This one-way door closes a water outlet whose jet points 24 degrees above level; the jet must swing it up by 72 degrees, and it must fall shut without a spring when the jet stops. Measured from the jet's axis, it closes on a flat ring with a 55 mm opening, inside a 62 mm round passage, and hangs in a groove 42.6 mm long, 3.5 mm wide and 3.3 mm deep from the ring's face, centred 28.6 mm above the axis. From 26 mm upward, the housing leaves only a 29 mm wide gap below that groove. It works in chlorinated water with fine grit, and 40,000 are needed a year.

The flap has to sink, so the material decides first. Acetal, at 1.4 times the density of water, rests on the backward-leaning seat; polypropylene would float open. Acetal also slides well in a wet plastic groove.

The disc is 60 mm across and 3 mm thick. It overlaps the opening by 2.5 mm and clears the passage by 1 mm. Its top is cut off 23.7 mm above the axis to pass the housing's lugs, and a 28 mm neck carries on to the hinge. At that height the opening is 27.9 mm wide, so the neck only just covers it when the flap is centred; 0.3 mm of side play can leave a sliver open.

The hinge pin is 2.9 mm thick and 42 mm long, moulded in one with the disc. The mould parts through the pin, so it needs no slide.

CAD program (CadQuery, mm):

```python
"""Outlet flap. Heavier than water, so that it falls shut when the jet stops.

The origin is the disc's middle, on the jet's axis; z runs along the jet, and y up toward the hinge.
"""

from math import radians, tan
import cadquery as cq

RIB_DRAFT = 0.6
FLAP_D = 60
FLAP_T = 3
FLAP_NECK_W, FLAP_NECK_FROM = 28, 23.7  # its shoulders are notched to pass the hinge lugs
HINGE_UP = 28.6
HINGE_L = 42


def slope(angle):
    return tan(radians(angle))


disc = (
    cq.Workplane("XZ")
    .polyline([(0, -FLAP_T / 2), (FLAP_D / 2, -FLAP_T / 2), (FLAP_D / 2 - 0.1, FLAP_T / 2), (0, FLAP_T / 2)])
    .close()
    .revolve(360, (0, 0, 0), (0, 1, 0))
    .faces(">Z")
    .edges()
    .fillet(1)
)
shoulders = cq.Workplane("XY").box(2 * FLAP_D, FLAP_D, 2 * FLAP_T).translate((0, FLAP_NECK_FROM + FLAP_D / 2, 0))

neck_from = FLAP_NECK_FROM - 1
neck_h = HINGE_UP - neck_from
lean = FLAP_T * slope(RIB_DRAFT)
neck = (
    cq.Workplane("XY", origin=(0, (neck_from + HINGE_UP) / 2, -FLAP_T / 2))
    .rect(FLAP_NECK_W, neck_h)
    .workplane(offset=FLAP_T)
    .rect(FLAP_NECK_W - 2 * lean, neck_h - 2 * lean)
    .loft(ruled=True)
)

# hinge pin
pin = cq.Workplane("YZ", origin=(-HINGE_L / 2, HINGE_UP, 0)).circle(FLAP_T / 2 - 0.05).extrude(HINGE_L)

result = disc.cut(shoulders).union(neck).union(pin)
```
